- Removable lid on the right side of a vehicle's equipment bay, and the user's connection panel.
- Datum: the bay's middle, heights from the floor, depth from the bay's sealing face.
- M5 threads in the bay: at ±60 and ±180 mm, each at heights 107 and 268. The welded frame may put them 1 mm off.
- A sponge gasket, 17 mm wide and 3 thick, follows those lines. Spacers 2 mm high and 10 across stop the lid at each screw.
- It carries five standard 22 mm panel fittings: charging socket, main switch, 48 V socket, user socket and reset button. Their fronts are up to 32 mm across and stand 10 proud; behind the lid's face they take 30 mm.
- Inside, an equipment drawer reaches up to height 190.
- Nothing may pass the body's outside, 14 mm out from the sealing face.
- IP35, daily use; 100 a year.

With a gasket that wants an even face and a depth of only 14 mm, a flat plate does the job, given two more screws than the bay has threads for. It is 2 mm 5052 aluminium, laser cut and powder coated, 388 × 185 mm, and weighs about 0.4 kg.

The depth adds up exactly: 2 mm of spacer, 2 of plate and 10 of fitting reach the body's outside and no further. The plate covers the gasket with a few millimetres to spare all round, and its corners have a 6 mm radius. Ten holes of 7 mm let the M5 screws follow a frame that is 1 mm off.

With screws at the corners only, both ends would span 161 mm, which is too far for this plate. A soft sponge squeezed from 3 to 2 mm presses with about 0.03 N/mm², or 0.5 N on each millimetre of its length. That would bow the edge out by about 0.6 mm halfway, and leave 0.4 mm of the 1 mm of squeeze: too little to count on against a water jet. So each end has a third screw midway, at ±180 mm and height 187.5. The bow is then under 0.2 mm, which leaves over 0.8 mm of squeeze. The bay has no threads there yet: its designer is asked for an M5 thread and a spacer behind each of these two holes, and for a 10 mm hole in the gasket round each spacer.

The five fittings sit in one row at height 225, in 22.3 mm holes. Their bodies then end at 214, which is 24 mm above the drawer, and their nuts stay clear of the gasket's inner edge at 259.5. The closest two, charging socket and main switch, are 45 mm apart, which leaves 15 mm between their fronts for fingers.

The model, in CadQuery:

```python
"""Connector cover.

x points to the vehicle's front, y is the height from the floor, and z = 0 is the lid's back, 2 outside the bay's sealing face.
PORT_X counts toward the rear.
"""

import cadquery as cq

ENDS = (-1, 1)  # rear, front
FLOAT_HOLE = 7  # takes up the welded frame's error round an M5 or M6 screw
TUBE = 25
FRAME_BOTTOM = 96
BAY_X = 180
BAY_HALF_L = BAY_X + TUBE / 2
WALL_T = 1.5
FLOOR_T = 1
WALL_X = BAY_HALF_L + WALL_T
BAY_FOOT = FRAME_BOTTOM - FLOOR_T
COVER_T, COVER_Z, COVER_R = 2, (BAY_FOOT, 280), 6
COVER_SCREW_ZS, LIP_SCREW_X = (107, 268), 60
COVER_SCREWS = [(end * BAY_X, z) for end in ENDS for z in COVER_SCREW_ZS] + [(end * LIP_SCREW_X, z) for z in COVER_SCREW_ZS for end in ENDS]
COVER_SCREWS += [(end * BAY_X, sum(COVER_SCREW_ZS) / 2) for end in ENDS]  # midway up each end, where the gasket would bow the plate
PORT_Z, PORT_HOLE = 225, 22.3
PORT_X = {"charge": -130, "main switch": -85, "48 V": 0, "user": 65, "reset": 130}


def bay_cover(ports):
    return (
        cq.Workplane("XY")
        .box(2 * WALL_X, COVER_Z[1] - COVER_Z[0], COVER_T, centered=(True, False, False))
        .translate((0, COVER_Z[0], 0))
        .edges("|Z")
        .fillet(COVER_R)
        .pushPoints(COVER_SCREWS)
        .circle(FLOAT_HOLE / 2)
        .cutBlind(COVER_T)
        .pushPoints([(-x, PORT_Z) for x in ports])
        .circle(PORT_HOLE / 2)
        .cutBlind(COVER_T)
    )


result = bay_cover(PORT_X.values())
```
